A folded steel strip, 156 wide and 6 thick, leads cables from a saw's carriage up to a large energy chain behind the beam. It is too limp alone and needs a stiffener along one edge.

Datum: the deck's top at its rear edge (back, up), in mm.

- The strip lies on the deck from −134 to −9, rises to (146, 125), climbs to (371, 759) and ends level at 606.
- It is screwed to the deck between −115 and −45.
- The chain's end sits 496 back and 795 up. It loads the strip with 300 N downward and 210 N front to back.
- The travelling beam's top passes below, 5 under the datum, from 6 to 316 back.
- Wet air, some grit.
- One per machine, 100 machines a year.

Where the strip leaves the deck, the chain bends it by 300 x 0.496 + 210 x 0.795 = 316 N m. Flat, the strip's modulus is 156 x 6² / 6 = 936 mm³, so it would see 337 MPa and yield. It needs depth in the plane of its folds.

I weld a 10 mm S235 plate to its edge, laser-cut to follow the strip's path. The weakest section slants from the deck's edge to the first bend in the plate's upper edge, where the plate is only 54 across: 4.9 cm³ and 65 MPa, well under the 235 MPa at which S235 yields. On the climb it is about 130 wide, and toward the chain it tapers to 40, since the moment fades there.

Just behind the deck the lower edge steps up by 15, and then passes 20 above the beam's top. One plate on one side is enough, because sideways the strip's own 156 width is stiff.

The part in CadQuery (millimetres):

```python
"""Mast web. Its origin is on the deck's top, 105 in front of the deck's rear edge; y points back and z up."""

import cadquery as cq

RESIN_T = 3
RAIL_45 = dict(size=45, kg_m=10.4, block_g=3600, w=45, h=38, waist=33, pitch=105, screw=12, hole=14, head=20, sink=17, top=70, gap=9.5, block_w=86, block_l=171, steel=129, along=80, across=60, thread=10, deep=17)
SLIDE_T = 20  # the carriage's base plate
BEAM_Y = 1800
SEAT_T = 20
TRAY_Z = 2220
CARRIAGE_Z = 2190
CARRIAGE_H = 410
X_RAIL_Y = BEAM_Y - SEAT_T - RESIN_T
POCKET_DEPTH = 2
CARRIAGE_Y = X_RAIL_Y - RAIL_45["top"] + POCKET_DEPTH - SLIDE_T
CARRIAGE_TOP_T = 10
CARRIAGE_TOP = CARRIAGE_Z + CARRIAGE_H / 2 + CARRIAGE_TOP_T
MAST_T = 6
MAST_WEB_T = 10
MAST_FOOT, MAST_HEEL, MAST_KNEE, MAST_NECK, MAST_END = 1660, 1785, (1940, 2530), 2165, 2400
X_CHAIN = (200, 60, 90, 475)
X_CHAIN_LOW = TRAY_Z + X_CHAIN[1] / 2
X_CHAIN_HIGH = X_CHAIN_LOW + 2 * X_CHAIN[3]
MAST_TOP = X_CHAIN_HIGH - X_CHAIN[1] / 2

MAST_LINE = [(MAST_FOOT, CARRIAGE_TOP), (MAST_HEEL, CARRIAGE_TOP), MAST_KNEE, (MAST_NECK, MAST_TOP - MAST_T), (MAST_END, MAST_TOP - MAST_T)]

(foot, _), (heel, _), (knee, knee_z), (neck, _), (end, _) = ((y - CARRIAGE_Y, z - CARRIAGE_TOP) for y, z in MAST_LINE)
top = MAST_TOP - CARRIAGE_TOP
web = (
    cq.Workplane("YZ")
    .polyline([(foot, 0), (heel + 10, 0), (heel + 30, 15), (knee + 50, 15), (neck + 60, top - 100), (end, top - 40), (end, top), (neck - 45, top), (knee - 35, knee_z + 35), (heel - 20, 45), (foot, 20)])
    .close()
    .extrude(MAST_WEB_T / 2, both=True)
)

result = web
```
